A swinging arm with a monitor and keyboard is bolted to the front of an upright steel post, a box section of 100 x 80 mm with 4 mm walls. The arm's bracket is 8 mm thick there and takes two M8 x 25 screws, 75 and 125 mm below the post's top; its lower edge is 150 mm below the top. The post's inside can't be reached with a spanner once its top is closed. At full reach, with a hand resting on the keyboard, the arm pulls with about 85 N m. Design what the screws bite into. The post is painted after any welding, and 40 are built a year.

The wall alone gives an M8 thread only three turns. About the bracket's lower edge, the upper screw pulls with 85,000 x 75 / (75² + 25²) = 1020 N, again and again as the arm is used. So the thread goes into a thicker plate, welded inside the post before its top is closed.

The plate is S235, 12 mm thick: nine turns of M8. An M8 x 25 screw, after 12 mm of bracket and wall, just passes through it. Both holes are tapped right through, 50 mm apart.

At 88 mm wide it fills the post's 92 mm inside with 2 mm to spare on each side. At 160 mm high it spreads the pull over the front wall, so the thin wall doesn't bulge at the screws. The 6 mm corner radii ease it into the tube. It is cut from plate, drilled and tapped.

The model, in FreeCAD:

```python
"""Post nut plate.

The origin is the middle of the face that lies against the front wall's inside,
85 mm below the post's top; y points up and z toward the bracket.
"""

import math

import FreeCAD as App
import Part
from FreeCAD import Vector

POST_WALL = 4
NUT_PLATE_W = 88
NUT_PLATE_H = 160
NUT_PLATE_T = 12
ARM_PLATE_T = 8

SCREW_D = 8
SCREW_LENGTH = 25
GRIP = ARM_PLATE_T + POST_WALL
THREAD_DEPTH = math.ceil(SCREW_LENGTH - GRIP + SCREW_D / 4)

plate = Part.makeBox(
    NUT_PLATE_W, NUT_PLATE_H, NUT_PLATE_T,
    Vector(-NUT_PLATE_W / 2, -NUT_PLATE_H / 2, -NUT_PLATE_T),
)
corners = [e for e in plate.Edges if e.BoundBox.ZLength > NUT_PLATE_T / 2]
plate = plate.makeFillet(6, corners)

tapped_holes = [
    Part.makeCylinder(SCREW_D / 2, THREAD_DEPTH, Vector(0, y, -THREAD_DEPTH))
    for y in (10, -40)
]
plate = plate.cut(tapped_holes)

result = plate
Part.show(result)
```
